Three equal gears around one pinion drive the cranks of a robot reducer. Heights are from the gear's underside.

- Pinion: 10 teeth, module 3, 20°, profile shift +0.6, on a centre distance of 63 mm. The step down must be 3.2.
- Shaft: spline 24 × 14 × 1.5, with circlips whose inner faces stand at 0 and 10 mm. The upper clip is fitted with pliers, and its lugs reach 32 mm across.
- Pocket: 104 mm across, with its floor 2.5 mm below the gear and a cover 18.5 mm above.
- Tooth load: 0.55 kN rated, 2.7 kN in a stop, in both directions.
- The pinion is pushed in from above without sight of the teeth.
- All three shafts turn in phase, and the fitter must be able to set the gears to match.
- Quantity: 6,000 a year.

The ratio gives 32 teeth. The centre distance is the standard 3 × 42 / 2, so the gear's profile shift must cancel the pinion's: −0.6. The tips come to 98 mm, 3 mm clear of the pocket.

The teeth are 13 mm wide. In a stop they carry 2,700 / (13 × 3) = 69 MPa nominal, or about 280 MPa with a form and notch factor of 4. Carburised 16MnCr5 takes that in both directions. The blank is turned from bar, broached for the spline and hobbed. The hob is timed to the spline, with one tooth centred on a spline groove as drawn, and the timing dot is set from that tooth: only then are all the gears alike.

The hub is only 10 mm wide, to fit between the circlips. A recess of 47 × 3 mm sinks the upper clip and leaves room for pliers.

A 0.4 mm chamfer along the upper tooth edges helps the pinion enter. A dot in the recess marks the timing: the gears are in step when all three dots point the same way.

The model, in CadQuery:

```python
"""Spur gear."""

import math
import cadquery as cq

PRESSURE_ANGLE = 20
MODULE = 3
GEAR_TEETH = 32
SHIFT = 0.6  # profile shift: plus on the pinion, minus on the gears
BACKLASH = 0.06  # off each wheel's teeth; it outlasts the quench
HOB_DEPTH = 1.25  # modules under the pitch line
HOB_CORNER = 0.2  # modules
LEAD = 0.5  # small lead-ins
TOOTH_EDGE = 0.4  # chamfer along the upper tooth edges
SPLINE_TEETH = 14
SPLINE_MODULE = 1.5
SPLINE_SHIFT = 0.8  # modules; gives the bore the flanks of the shaft's spline
GEAR_TIP_D = 98
GEAR_W = 13
GEAR_RECESS_D = 47
GEAR_RECESS_H = 3
HUB_W = GEAR_W - GEAR_RECESS_H
HUB_MAJOR_D = 24.2
HUB_MINOR_D = 21
MARK_R = 16  # the timing dot: the three shafts turn in phase, so the gears are in time when all three dots point the same way
MARK_ANGLE = 230
MARK_D = 1.2


def polar(radius, angle):
    return (radius * math.cos(math.radians(angle)), radius * math.sin(math.radians(angle)))


def turned(point, angle):
    return polar(math.hypot(*point), math.degrees(math.atan2(point[1], point[0])) + angle)


def gap_points(module, teeth, shift, backlash, top, count=12):
    """One flank of a tooth gap as the hob generates it, from the root's middle on +x out to the radius top."""
    alpha, pitch_r, corner = math.radians(PRESSURE_ANGLE), module * teeth / 2, HOB_CORNER * module
    x0 = pitch_r + (shift - HOB_DEPTH) * module + corner  # the centre of the hob tooth's corner
    y0 = math.pi * module / 4 + backlash / 2 - (HOB_DEPTH * module - corner) * math.tan(alpha) - corner / math.cos(alpha)
    hob = [(x0 - corner, y0 * k / 20, math.pi / 2) for k in range(20)]
    hob += [(x0 - corner * math.sin(a), y0 + corner * math.cos(a), a) for a in (math.pi / 2 + (alpha - math.pi / 2) * k / 60 for k in range(61))]
    hob += [(hob[-1][0] + module * k / 100, hob[-1][1] + module * k / 100 * math.tan(alpha), alpha) for k in range(1, 400)]
    fine, run = [], [0]
    for x, y, lean in hob:  # each point of the hob cuts when its normal passes through the pitch point
        slide = (pitch_r - x) / math.tan(lean)
        fine.append(turned((x, slide), math.degrees((y - slide) / pitch_r)))
        if len(fine) > 1:
            run.append(run[-1] + math.dist(*fine[-2:]))
        if math.hypot(*fine[-1]) > top:
            break
    spots = [(min(sum(r <= s for r in run), len(run) - 1), s) for s in (run[-1] * k / count for k in range(count + 1))]  # evenly spaced
    return [tuple(b + (a - b) * (run[i] - s) / (run[i] - run[i - 1]) for a, b in zip(fine[i - 1], fine[i])) for i, s in spots]


def tooth_gaps(module, teeth, shift, backlash, tip_d):
    """All the tooth gaps of a wheel, open to beyond the tips, with a tooth on +x."""
    flank = gap_points(module, teeth, shift, backlash, tip_d / 2 + 0.05 * module)
    points, y = [(u, -v) for u, v in flank[:0:-1]] + flank, flank[-1][1]
    gap = (
        cq.Workplane("XY")
        .spline(points, parameters=list(range(len(points))))
        .lineTo(tip_d / 2 + module, y)
        .lineTo(tip_d / 2 + module, -y)
        .close()
        .extrude(GEAR_W)
        .val()
    )
    return cq.Workplane("XY").polarArray(0, 180 / teeth, 360, teeth).eachpoint(lambda loc: gap.moved(loc))


def hub_spline():
    """The gear's splined bore, with a groove on +x."""
    return (
        cq.Workplane("XY")
        .circle(HUB_MAJOR_D / 2)
        .extrude(GEAR_W)
        .cut(tooth_gaps(SPLINE_MODULE, SPLINE_TEETH, SPLINE_SHIFT, 0, HUB_MAJOR_D))
        .union(cq.Workplane("XY").circle(HUB_MINOR_D / 2).extrude(GEAR_W))
    )


gear = (
    cq.Workplane("XY")
    .circle(GEAR_TIP_D / 2)
    .extrude(GEAR_W)
    .cut(tooth_gaps(MODULE, GEAR_TEETH, -SHIFT, BACKLASH, GEAR_TIP_D))
    .faces(">Z")
    .edges()
    .chamfer(TOOTH_EDGE)
    .cut(hub_spline())
)

recess = GEAR_RECESS_D / 2
gear = gear.cut(
    cq.Workplane("XZ")
    .moveTo(0, HUB_W)
    .lineTo(recess - LEAD, HUB_W)
    .tangentArcPoint((LEAD, LEAD))
    .lineTo(recess, GEAR_W - LEAD)
    .lineTo(recess + LEAD, GEAR_W)
    .lineTo(0, GEAR_W)
    .close()
    .revolve(360, (0, 0, 0), (0, 1, 0))
)

mark = cq.Solid.makeCone(0, MARK_D / 2, MARK_D / 2, pnt=cq.Vector(*polar(MARK_R, MARK_ANGLE), HUB_W - MARK_D / 2))
result = gear.cut(cq.Workplane(obj=mark))
```
